- Holds both ends of a toothed drive belt on the sliding head of an engraver.
- Datum: the middle of the grip on the head's front face, with the belt running left and right.
- The head is 5 mm acrylic with 3.6 mm holes 10 mm either side of the middle. The belt comes through slots in it that begin 19 mm either side.
- A flat metal plate closes the space 2.5 mm in front of that face, over the belt's back.
- Belt: GT2, 2 mm pitch, 6 mm wide, 1.38 mm thick over its teeth, teeth toward the head.
- Bolt washers leave 14 mm free above and below the belt's middle.
- Pull: up to 36 N on either end, reversing.
- Required: 10,000 a year, for indoor use.

Small teeth on a 2 mm pitch are dear to cut and simple to mould. At 10,000 a year one small tool pays. ABS moulds them well and takes solvent cement on acrylic.

Each belt end gets seven teeth, so the bed has 15 grooves, the middle one empty. At 36 N a tooth carries 5.1 N. The land between grooves is 0.7 x 6.2 mm, which makes 1.2 MPa in shear.

The groove floor stands 1.1 mm above the head. With 1.38 mm of belt that makes 2.48 mm, so the closing plate holds the teeth down. Fences on both long sides leave 6.2 mm for the belt. They are 2.3 mm high, so the plate cannot land on them first.

The base is 38 mm long and reaches the belt slots, with its ends rounded to 1 mm where the belt bends over. Two 3.4 mm pegs, 2.5 mm long, place the grip to 0.1 mm. With that play they carry nothing while the cement holds: 36 N on its 314 mm2 makes 0.11 MPa. Should it let go, the pegs catch the grip.

The part in build123d (millimetres):

```python
"""Belt grip. Both ends of the drive belt lie in it tooth in tooth, and the closing plate keeps them there.
Drawn lying on its back: z = 0 is the head's front face, z points forward and y up; the pegs reach back into the head."""

from build123d import *

HOLE_M3 = 3.6
PITCH = 2
BELT_W = 6
BELT_SLOT_X = 19
DOVE_GAP = 2.5
GRIP_TEETH, GRIP_ROOT, GRIP_GROOVE, GRIP_FENCE = 7, 1.1, (1.3, 0.75), 1.3  # teeth of each belt end; the grooves take a GT2 belt
GRIP_PEGS_X, GRIP_PEG = (-10, 10), HOLE_M3 - 0.2
ON_FLOOR = (Align.CENTER, Align.CENTER, Align.MIN)
HANGING = (Align.CENTER, Align.CENTER, Align.MAX)

(groove_w, groove_deep), bed = GRIP_GROOVE, BELT_W + 0.2
crest, grooves = GRIP_ROOT + groove_deep, 2 * GRIP_TEETH + 1
with BuildPart() as grip:
    with BuildSketch(Plane.XZ) as side:
        Rectangle(2 * BELT_SLOT_X, GRIP_ROOT, align=(Align.CENTER, Align.MIN))
        fillet(side.vertices().group_by(Axis.Y)[-1], 1)  # the belt bends over these
        Rectangle((grooves + 1) * PITCH - groove_w, crest, align=(Align.CENTER, Align.MIN))
        with Locations((0, crest)), GridLocations(PITCH, 0, grooves, 1):
            SlotOverall(2 * groove_deep, groove_w, rotation=90, mode=Mode.SUBTRACT)
    extrude(amount=bed / 2, both=True)
    with GridLocations(0, bed + GRIP_FENCE, 1, 2):
        Box(2 * BELT_SLOT_X, GRIP_FENCE, DOVE_GAP - 0.2, align=ON_FLOOR)
    with Locations(*[(x, 0) for x in GRIP_PEGS_X]):
        Cylinder(GRIP_PEG / 2, 2.5, align=HANGING)
    chamfer(grip.edges().group_by(Axis.Z)[0], 0.3)

result = grip.part
```
